- Upper half of the case round a quadcopter's flight controller board.
- Datum: the seam between the halves, z = 0, at the case's centre.
- Lower half: 46 x 34 mm at the seam, corners of 2.5 mm radius; the inner faces of its long walls are at y = ±15.6.
- Board: top face at z = -4.4, to be held down by this part.
- Three 2.2 mm tapping screws come up from below at (-8, -11.5), (8, -11.5) and (0, 11.5), and end at z = 1.9.
- A latching plug lies in the middle of each short end. Its latch, at x = ±20.7 to ±23.1 and just under the seam, must be pressed by a fingertip with the case shut.
- A cable crosses 12 mm above the seam.
- The mould should need no slides. One per craft, 1,000 a year.

The latches decide the shape. A plain lid would cover them, so each end has a bay 16 mm wide and 4 mm deep through the lid's full height. A fingertip reaches straight down, and the bay still draws from a two-part mould.

The lid is ABS with 1.4 mm walls and 1 degree of draft, and stands 7.5 mm above the seam, clear of the cable.

Three bosses about 4.6 mm across reach down to the board and clamp it when the screws draw up. Each has a 1.8 mm pilot hole that runs to z = 5.1, past the screw's end, so the screw can't bottom. The screw enters the boss by 6.3 mm; its point takes up 1.8 mm of that, so the full thread bites over 4.5 mm, twice its diameter.

Four small lips reach 1 mm below the seam, just inside the long walls of the lower half. They line the two halves up across the case before the screws go in. Along its length nothing holds the lid until the screws' points find the pilot holes.

The model, in CadQuery:

```python
"""Controller lid. z = 0 is the seam; three bosses reach down to the board and four lips into the tray."""

import cadquery as cq

DRAFT = 1
DEEP_DRAFT = 0.6
CASE = (46, 34, 18.5)
CASE_WALL = 1.4
CASE_R = 2.5
SEAM_Z = 11
FC_BOARD, FC_BOARD_Z = (42, 30, 1.6), 5
FC_SCREWS = [(-8, -11.5), (8, -11.5), (0, 11.5)]
BOSS_D = 4.6
PILOT_D = 1.8
FINGER_BAY, BAY_R = (4, 16), 1.2  # in each end of the lid, over the latch of a GH plug


def case_body(height, inset=0):
    """Half of the case as a solid, from the seam at z = 0 up to its height, or the room inside it. The lid has a finger bay in each end."""
    length, width = CASE[0] - 2 * inset, CASE[1] - 2 * inset
    plan = (
        cq.Sketch()
        .rect(length, width)
        .push([(-length / 2, 0), (length / 2, 0)])
        .rect(2 * FINGER_BAY[0], FINGER_BAY[1] + 2 * inset, mode="s")
        .reset()
        .vertices("not(<X or >X)")
        .fillet(BAY_R + inset)
        .reset()
        .vertices("<X or >X")
        .fillet(CASE_R - inset)
        .reset()
    )
    return (
        cq.Workplane("XY")
        .placeSketch(plan)
        .extrude(height - inset, taper=DRAFT)
        .faces(">Z")
        .edges()
        .fillet(0.6 if inset else 1.2)
    )


height, drop = CASE[2] - SEAM_Z, SEAM_Z - FC_BOARD_Z - FC_BOARD[2]
bosses = (
    cq.Workplane("XY", origin=(0, 0, height - CASE_WALL))
    .pushPoints(FC_SCREWS)
    .circle(BOSS_D / 2 + 0.1)
    .extrude(CASE_WALL - height - drop, taper=DEEP_DRAFT)
)
lips = (
    cq.Workplane("XY", origin=(0, 0, height - CASE_WALL))
    .rarray(32, CASE[1] - 2 * CASE_WALL - 2.1, 2, 2)
    .rect(1.2, 2)
    .extrude(CASE_WALL - height - 1, taper=DEEP_DRAFT)
)
ribs = (
    cq.Workplane("XY")
    .rarray(32, CASE[1] - 2 * CASE_WALL, 2, 2)
    .rect(0.9, 1)
    .extrude(height - CASE_WALL + 0.2, taper=-DEEP_DRAFT)
)
pilots = (
    cq.Workplane("XY", origin=(0, 0, -drop))
    .pushPoints(FC_SCREWS)
    .circle(PILOT_D / 2)
    .extrude(drop + height - CASE_WALL - 1, taper=DEEP_DRAFT)
)

result = (
    case_body(height)
    .cut(case_body(height, CASE_WALL))
    .union(bosses)
    .union(lips)
    .union(ribs)
    .cut(pilots)
)
```
